- Closes the outer side of a round motor unit worn at the knee, and carries three keys in its rim.
- Datum: the unit's axis and the housing's inner face; angles from the middle key.
- Housing rim: 102.6 mm across, top at 5.7. An O-ring of 1 mm cord sits at height 1.55 on a groove floor 101.5 across. A free groove 1.5 wide is centred at 3.75.
- A notch 2 wide in the housing's wall (radius 47.8 to 49) at 80 degrees, open upward from 17.6, sets the angle.
- Keys: holes of 7.5, 17.5 apart, at height 14.
- Inside: a circuit board whose ears reach radius 49.3 at height 22.9; sockets nearer the middle reach 24.9.
- Rain to IP54, knocks; opened only for repair.
- At most 35 high.
- 2,000 a year.

Sealing comes first. The wall's inside radius is about 51.5 at the O-ring, which squeezes the 1 mm cord by nearly 0.3; a small lead-in at the mouth keeps the cord from being cut.

PC-ABS is tough against knocks and gives enough for a snap fit, so no screws pierce the skin. Six beads, each about 8 mm long, reach in to radius 50.9 and catch in the free groove, 0.4 behind the rim. They sit above the O-ring, so they never scrape over it. Standing about 0.5 proud, they can be stripped off the mould's core.

- Six ribs land on the rim's top and set the height; a seventh drops into the notch.
- The three key holes are parallel, so one slide forms them all.
- Height is 31. With the outer edge rounded at 10.5, the inside still clears the board's ears by about 0.7 mm; a lower cover would lose that.
- Side wall 1.5, dome 1.2, draft 1 degree.

The model, in CadQuery:

```python
"""Pod cover."""

from math import acos, cos, pi, radians, sin, tan
import cadquery as cq

POD_R, POD_T, POD_EDGE, DOME_RISE, COVER_WALL, DOME_WALL = 53, 31, 10.5, 2, 1.5, 1.2
KEY_D, KEY_PITCH, KEY_Z = 7.5, 17.5, 14
RIM_H = 5.7
CATCH_Z = 3.75
BEAD_R, BEAD_SPAN, BEAD_ANGLES = 50.9, 9, range(30, 360, 60)  # they catch above the O-ring and never pass it
SEAL_W = 1.5
WALL_R = 49
WALL_IN = 47.8
RIB_ANGLES, CLOCK_ANGLE, CLOCK_Z = (40, 100, 160, 200, 260, 320), 80, 17.6


def lathe(*points):
    """A half section through (radius, z) points, to be turned about Z."""
    return cq.Workplane("XZ").polyline(points).close()


def drafted(w, h, corner, z0, z1, draft, x):
    """A loft between two rounded rectangles; the second is smaller by the draft."""
    less = abs(z1 - z0) * tan(radians(draft))
    first = cq.Sketch().rect(w, h).vertices().fillet(corner)
    second = cq.Sketch().rect(w - 2 * less, h - 2 * less).vertices().fillet(corner - less)
    return (
        cq.Workplane("XY", origin=(x, 0, z0))
        .placeSketch(first, second.moved(cq.Location(cq.Vector(0, 0, z1 - z0))))
        .loft()
    )


def polar(center, r, angle):
    """The (radius, z) point at this distance and angle from a center."""
    return center[0] + r * cos(angle), center[1] + r * sin(angle)


def cover_body(inset, z0):
    """The pod's skin, or a surface inset from it, from z0 up: a drafted side, a round edge and a shallow dome."""
    top = POD_T - inset * DOME_WALL / COVER_WALL
    side_r, edge_r, draft = POD_R - inset, POD_EDGE - inset, radians(1)
    drop = DOME_RISE + 1
    corner_r = side_r - (top - drop) * tan(draft)
    dome_r = (corner_r**2 + drop**2) / (2 * drop)
    dome_center = (0, top - dome_r)

    # the round edge is tangent to the side and to the dome
    reach = side_r * cos(draft) - dome_center[1] * sin(draft) - edge_r
    edge_end = draft + acos(reach / (dome_r - edge_r))
    edge_center = polar(dome_center, dome_r - edge_r, edge_end)
    return (
        cq.Workplane("XZ")
        .moveTo(0, top)
        .lineTo(0, z0)
        .lineTo(side_r - z0 * tan(draft), z0)
        .lineTo(*polar(edge_center, edge_r, draft))
        .threePointArc(polar(edge_center, edge_r, (draft + edge_end) / 2), polar(edge_center, edge_r, edge_end))
        .threePointArc(polar(dome_center, dome_r, (edge_end + pi / 2) / 2), (0, top))
        .close()
        .revolve()
    )


def key_pins(d):
    """A pin at each key, out through the pod's skin."""
    return (
        cq.Workplane("YZ", origin=(POD_R - 14, 0, 0))
        .pushPoints([(k * KEY_PITCH, KEY_Z) for k in (-1, 0, 1)])
        .circle(d / 2)
        .extrude(20)
    )


inner, catch = POD_R - COVER_WALL, CATCH_Z + SEAL_W / 2

ribs = []
rib_limit = cover_body(COVER_WALL / 2, 0)
for angle, z0, r in [*((a, RIM_H, WALL_R + 0.6) for a in RIB_ANGLES), (CLOCK_ANGLE, CLOCK_Z + 0.3, WALL_IN)]:  # ribs stand on the housing's rim
    rib = drafted(8, 0.9, 0.3, z0, POD_T, -0.6, x=r + 4).rotate((0, 0, 0), (0, 0, 1), angle)
    ribs.append(rib.intersect(rib_limit))

cover = cover_body(0, 0).faces("<Z").edges().fillet(0.9)
cover = cover.cut(cover_body(COVER_WALL, -1))
cover = cover.cut(lathe((inner - 0.1, 0), (inner + 0.25, 0), (inner - 0.1, 0.8)).revolve())  # lead-in for the O-ring

# a lead-in of 30 degrees below, a catch of 60 above
bead = lathe((inner, catch - 1.45), (BEAD_R, catch - 0.45), (BEAD_R, catch - 0.3), (inner, catch + 0.05)).revolve(BEAD_SPAN)
for angle in BEAD_ANGLES:
    cover = cover.union(bead.rotate((0, 0, 0), (0, 0, 1), angle - BEAD_SPAN / 2))

for rib in ribs:
    cover = cover.union(rib)
cover = cover.cut(key_pins(KEY_D))

result = cover
```
